This is the front half of the wall round an indoor robot's base; 150 are needed a year. Heights count from the floor, other sizes from the robot's centre. A steel deck 500 mm wide, with its front edge 255 mm ahead and corners of radius 70, closes the top at 203.8 mm. The rear half starts 0.2 mm behind the centre, across a 0.4 mm gap. M4 screws hold the wall 106 mm up: in front at 112 mm to either side, and on each side 24 mm ahead. Paired 18 mm sensors, 23 mm apart, look out 179 mm up: in front at ±135 mm, and on the sides 146 mm ahead. Two pockets with 15 x 51 mm lips sit in front at ±170 mm, 162 mm up. Leads pass on the left, 40 mm ahead at 126 mm and 70 mm ahead at 89 mm. A 76 mm high battery slides out beneath. Bumper knocks put 160 N on a screw.

The wall takes knocks and joins a steel deck, so I make it of 1.21 mm DC01, which rolls and welds easily. All openings are laser-cut in the flat strip, which is then rolled at two corners, welded to the deck and powder-coated.

The strip is 123.8 mm high. Its lower edge is at 80 mm, which leaves 4 mm above the battery. Each end stops 0.2 mm short of the centre.

Sensor holes are 18.4 mm, and the pocket openings are 0.3 mm larger all round than their lips. The front is straight out to 180 mm; the pocket openings end at 177.8 mm, so they stay clear of the rolled corners.

The screw holes are 5.5 mm, which gives an M4 screw 0.75 mm of play each way. A load of 160 N on one screw presses on the sheet with 160 / (4 x 1.21) = 33 MPa.

The model, in CadQuery:

```python
"""Skirt, front half. Its z counts from the lower edge, 80 mm above the floor; the front is -y and the robot's left +x."""

import cadquery as cq

SIDES = (1, -1)
T12 = 1.21
CLEAR = {3: 3.4, 4: 4.5, 5: 5.5, 6: 6.6, 8: 9}
BASE_W, BASE_L, BASE_R = 500, 510, 70
SKIRT_Z, DECK_Z = 80, 205
SHELL_SEAM = 0.4  # between the front and rear halves, which slide off to front and rear
SKIRT_X, SKIRT_Y = BASE_W / 2 - T12, BASE_L / 2 - T12  # inner faces
SKIRT_SCREW_Z, SKIRT_SCREW_X, SKIRT_SCREW_Y = 106, 112, 24
BAND_Z = 120
BUMPER_H = 18
SONAR_Z, SONAR_X, SONAR_Y, SONAR_PITCH, SONAR_D = 179, 135, -146, 23, 18
DROP_X, DROP_Z, DROP_W, DROP_H = 170, 162, 12, 48
DROP_LIP = (DROP_W + 3, DROP_H + 3)
BUMPER_LEAD = (70, SKIRT_Z + BUMPER_H / 2)
HEIGHT = DECK_Z - T12 - SKIRT_Z


def block(width, length, r):
    return cq.Workplane("XY").rect(width, length).extrude(HEIGHT).edges("|Z").fillet(r)


def front_holes(spots, d):
    """Cutters through the front wall, at these (x, z) above the floor."""
    points = [(x, z - SKIRT_Z) for x, z in spots]
    return cq.Workplane("XZ").pushPoints(points).circle(d / 2).extrude(BASE_L)


def side_holes(spots, d, both=True):
    """Cutters through both side walls or the left one only, at these (y, z) above the floor."""
    points = [(y, z - SKIRT_Z) for y, z in spots]
    return cq.Workplane("YZ").pushPoints(points).circle(d / 2).extrude(BASE_W, both=both)


# bent sheet, open to the rear
rear = cq.Workplane("XY", origin=(0, -SHELL_SEAM / 2, 0)).box(
    BASE_W, BASE_L, HEIGHT, centered=(True, False, False)
)
skirt = (
    block(BASE_W, BASE_L, BASE_R)
    .cut(block(2 * SKIRT_X, 2 * SKIRT_Y, BASE_R - T12))
    .cut(rear)
)

# screws to the brackets
skirt = skirt.cut(front_holes([(s * SKIRT_SCREW_X, SKIRT_SCREW_Z) for s in SIDES], CLEAR[5]))
skirt = skirt.cut(side_holes([(-SKIRT_SCREW_Y, SKIRT_SCREW_Z)], CLEAR[5]))

# leads of the band and the bumper
skirt = skirt.cut(side_holes([(-40, BAND_Z + 6), (-BUMPER_LEAD[0], BUMPER_LEAD[1])], 6, both=False))

# sonar eyes
eyes = [i * SONAR_PITCH / 2 for i in SIDES]
skirt = skirt.cut(front_holes([(s * SONAR_X + e, SONAR_Z) for s in SIDES for e in eyes], SONAR_D + 0.4))
skirt = skirt.cut(side_holes([(SONAR_Y + e, SONAR_Z) for e in eyes], SONAR_D + 0.4))

# drop sensor pockets
for s in SIDES:
    pocket = (
        cq.Workplane("XZ")
        .center(s * DROP_X, DROP_Z - SKIRT_Z)
        .rect(*[v + 0.6 for v in DROP_LIP])
        .extrude(BASE_L)
        .edges("|Y")
        .fillet(2)
    )
    skirt = skirt.cut(pocket)

result = skirt
```
